Two of these discs, held apart face to face, make one free-running wheel inside the track of a small robot.

- Centre: a flanged ball bearing, 7 mm outside diameter, with a flange 8.2 mm across and a body 1.9 mm long behind it. It must stay in by its fit.
- The second disc is held 17 mm away by three hexagon pillars, 5 mm across flats and tapped M3, evenly spaced 8.5 mm from the axis.
- The rim carries nylon track knuckles of 1.8 mm radius, whose centres wrap at 25.4 mm radius.
- Track guide horns pass between the discs, reaching 4.4 mm inside the rim.
- Load: up to 31 N on the wheel, shared by two discs.
- Both discs must be easy to line up at the bench.
- Light weight counts; dust and grit are normal.
- Yearly need: 40,000.

At 40,000 a year a small compound die pays, so the disc is pierced and blanked from 2 mm 5052-H32, then tumbled and anodised. The 2 mm sheet just covers the bearing's 1.9 mm body.

The outside is 47.2 mm, which is twice the 25.4 mm wrap radius less the 1.8 mm knuckle. A punched hole is too rough for a bearing, so the seat is reamed to 6.99 mm, a light press on 7 mm. The bearing's flange stops it against the face.

Three 3.2 mm holes take the pillar screws. Between them are three windows from 11.5 to 18.5 mm radius, each 62 degrees wide with 1 mm corners. They save about 1.8 g a disc and leave a 5.1 mm rim under the track.

The wheel's 4 mm axle, pushed through both bearings, centres the pair, and a pin through the 2.5 mm index holes at 17 mm radius keeps one disc from turning against the other. Both stay in while the screws are tightened, as the pin alone would let the discs swing about it by the screws' play.

CAD program (build123d, mm):

```python
"""Wheel disc."""

from math import cos, radians, sin
from build123d import *

SHEET = 2
WHEEL_D = 47.2
WHEEL_PILLAR_R, WHEEL_WINDOW, INDEX_R, INDEX_D = 8.5, (11.5, 18.5), 17, 2.5
WINDOW_ANGLE, WINDOW_R = 62, 1
PILLAR_HOLE = 3.2
BEARING_SEAT = 6.99  # N7, a light press


def polar(r, angle):
    return (r * cos(radians(angle)), r * sin(radians(angle)))


def disc_openings(pillar_r, window):
    """Three pillar holes, three windows between them, and the index hole that lines up a pair of discs."""
    with BuildSketch() as one:
        Circle(window[1])
        Circle(window[0], mode=Mode.SUBTRACT)
        Polygon((0, 0), polar(2 * window[1], -WINDOW_ANGLE / 2), polar(2 * window[1], WINDOW_ANGLE / 2), align=None, mode=Mode.INTERSECT)
        fillet(one.vertices(), WINDOW_R)
    with BuildSketch() as openings:
        with PolarLocations(0, 3, start_angle=60):
            add(one.sketch)
        with PolarLocations(pillar_r, 3):
            Circle(PILLAR_HOLE / 2)
        with Locations((INDEX_R, 0)):
            Circle(INDEX_D / 2)
    return openings.sketch


with BuildPart() as disc:
    with BuildSketch():
        Circle(WHEEL_D / 2)
        add(disc_openings(WHEEL_PILLAR_R, WHEEL_WINDOW), mode=Mode.SUBTRACT)
        Circle(BEARING_SEAT / 2, mode=Mode.SUBTRACT)  # reamed seat of an MF74 bearing
    extrude(amount=SHEET)

result = disc.part
```
